Closes the aft end of an unmanned aircraft's fuel bay and carries the engine. Datum: pod axis and engine-side face; distances run forward, in mm.
- Fits inside a tube of 355 bore, whose aft edge lies at 137.
- Tube screws: eight M3 at 167, every 45° from 22° off the top toward port.
- Fairing screws: six M3 at 147, at ±50°, ±100°, ±150°.
- Two bonded inner frames, M4 screws at 150: 6 either side of the bottom, 3° either side of the top.
- Engine: four M6 at ±43 across, ±35 up, backed inside by a 3 mm aluminium ring, 132 outside and 88 inside; 210 N acting 110 behind the face.
- Fuel valve: M3 at ±18 across, 6 outlet on the axis.
- Two 20 grommets, 150 from the axis, 6° either side of the top.
- A tank 322 across, corner radius 16, reaches to 113.
- Landing: 4.3 kN up at the bottom frame.
- Petrol vapour. Two a year.

The part has to join a small engine mount to a large tube and leave room for the tank's end. A cone does both: its wall carries the engine's load to the tube mostly in its own plane, where a flat disc would bend.

I spin it from 1 mm 5052-H32. This alloy spins well, and one mandrel is affordable for two pieces a year. The flat end has an inside radius of 70 mm, which holds the M6 screws at 55 mm from the axis. From there the wall opens at 38° to the axis and passes the tank's rounded corner with almost 3 mm to spare.

A 40 mm cylindrical flange takes both screw rows and seats both frames. Its outside is 354.4 mm, so 0.3 mm all round is left for sealant. The inside bends have a 4 mm radius. The M3 rows are drilled 4.2 mm for clinch nuts, as 1 mm sheet holds only two turns of thread. The whole piece is anodised, because the frames are glued in.

The model, in FreeCAD:

```python
"""Rear bulkhead. A cone that carries the engine on its small end.

The origin lies on the axis at the inside of the flat end, 1 mm forward of the engine-side face; x points to port, y up, z forward.
Sizes whose names end in _Y are stations, counted aft from the aircraft's nose.
"""

import math
import FreeCAD as App
import Part
from FreeCAD import Vector

SIDES = (1, -1)
POD_R, SHELL_T, SHELL_Y, LAP = 178, 0.5, (510, 1210), 20
FLANGE_PLAY = 0.3  # the shell is trimmed to the girth of the spun bulkheads before it is welded; peelable sealant fills the play
NOSE_SCREWS, COWL_SCREWS = range(22, 360, 45), (-150, -100, -50, 50, 100, 150)  # degrees from the top
BULKHEAD_T = 1
BULKHEAD_BEND = 4
CONE_Y = 1347
CONE_END_R = 70
CONE_FLANGE = 40
BULKHEAD_SCREW_Y = (537, 1180)  # either end of the fuel bay unscrews, and its tank slides out
GROMMET_D = 20
CONE_GROMMET_R = 150
CONE_GROMMET_ANGLE = 6
VALVE_SCREW = 18
VALVE_OUTLET = 6
PYLON_FRAME_Y = 1197
PYLON_FRAME_SCREWS = (-3, 3)
WHEEL_PIVOT_Y = 1092
BRACKET_SCREW = (6, 19)
BRACKET_TAIL_SCREW = 105  # so far aft of the landing wheel's pivot, two screws tie the wheel's bracket to the bottom frame
ISOLATOR_AT = (43, 35)
BULKHEAD_R = POD_R - SHELL_T - FLANGE_PLAY
CONE_DEPTH = CONE_Y - BULKHEAD_T - SHELL_Y[1]
Z = Vector(0, 0, 1)


def sin(degrees):
    return math.sin(math.radians(degrees))


def cos(degrees):
    return math.cos(math.radians(degrees))


def tan(degrees):
    return math.tan(math.radians(degrees))


def corners(x, y):
    """The two or four places at plus and minus x and y."""
    return sorted({(i * x, k * y) for i in (-1, 1) for k in (-1, 1)})


def outline(points):
    """A face in XZ through (x, z) or (x, z, corner radius); the last corner is sharp."""
    places = [Vector(p[0], 0, p[1]) for p in points]
    edges = []
    last = places[-1]
    for i, p in enumerate(points):
        corner = places[i]
        if len(p) < 3:
            edges.append(Part.LineSegment(last, corner).toShape())
            last = corner
            continue
        radius = p[2]
        back = (places[i - 1] - corner).normalize()
        ahead = (places[(i + 1) % len(places)] - corner).normalize()
        half = math.degrees(back.getAngle(ahead)) / 2
        start = corner + back * (radius / tan(half))
        middle = corner + (back + ahead).normalize() * (radius / sin(half) - radius)
        end = corner + ahead * (radius / tan(half))
        edges.append(Part.LineSegment(last, start).toShape())
        edges.append(Part.Arc(start, middle, end).toShape())
        last = end
    return Part.Face(Part.Wire(edges))


def bore(at, along, d, depth):
    """A drilled hole, begun 1 mm above the surface."""
    return Part.makeCylinder(d / 2, depth + 1, at - along, along)


BRACKET_SCREW_X = [s * BRACKET_SCREW[0] for s in SIDES]
FLANGE_R = BULKHEAD_R - BULKHEAD_T
CONE_ANGLE = math.degrees(math.atan2(FLANGE_R - CONE_END_R, CONE_DEPTH))
CONE_INSIDE = [(0, 0), (CONE_END_R, 0, BULKHEAD_BEND), (FLANGE_R, CONE_DEPTH, BULKHEAD_BEND), (FLANGE_R, CONE_DEPTH + CONE_FLANGE)]


def flange_bores(angles, z, d=4.2):
    return [bore(Vector(BULKHEAD_R * sin(a), BULKHEAD_R * cos(a), z), Vector(-sin(a), -cos(a), 0), d, 3) for a in angles]


def end_bores(places, d):
    return [bore(Vector(x, y, -BULKHEAD_T), Z, d, 3) for x, y in places]


def on_cone(angle, r, out):
    """A place so far out from the cone's inside, and the direction that points out."""
    outward = Vector(sin(angle), cos(angle), 0)
    normal = outward * cos(CONE_ANGLE) - Z * sin(CONE_ANGLE)
    return outward * r + Z * ((r - CONE_END_R) / tan(CONE_ANGLE)) + normal * out, normal


def cone_grommet(side):
    at, normal = on_cone(side * CONE_GROMMET_ANGLE, CONE_GROMMET_R, BULKHEAD_T)
    return bore(at, normal * -1, GROMMET_D, 4)


GEAR_FRAME_Z = CONE_Y - BULKHEAD_T - WHEEL_PIVOT_Y - BRACKET_TAIL_SCREW
PYLON_FRAME_Z = CONE_Y - BULKHEAD_T - PYLON_FRAME_Y
CONE_BORES = [*end_bores(corners(*ISOLATOR_AT), 6.6), *end_bores(corners(VALVE_SCREW, 0), 3.4), *end_bores([(0, 0)], VALVE_OUTLET + 0.5),
              *flange_bores(COWL_SCREWS, CONE_DEPTH + LAP / 2), *flange_bores(NOSE_SCREWS, CONE_Y - BULKHEAD_T - BULKHEAD_SCREW_Y[1]),
              *flange_bores([180 - math.degrees(math.asin(x / BULKHEAD_R)) for x in BRACKET_SCREW_X], GEAR_FRAME_Z, 4.5), *flange_bores(PYLON_FRAME_SCREWS, PYLON_FRAME_Z, 4.5),
              *(cone_grommet(s) for s in SIDES)]

t, r = BULKHEAD_T, BULKHEAD_BEND + BULKHEAD_T
outside = [(BULKHEAD_R, CONE_DEPTH + CONE_FLANGE), (BULKHEAD_R, CONE_DEPTH - t * tan(CONE_ANGLE / 2), r), (CONE_END_R + t * tan(45 - CONE_ANGLE / 2), -t, r), (0, -t)]
part = outline([*CONE_INSIDE, *outside]).revolve(Vector(0, 0, 0), Z, 360)

result = part.cut(CONE_BORES)
Part.show(result)
```
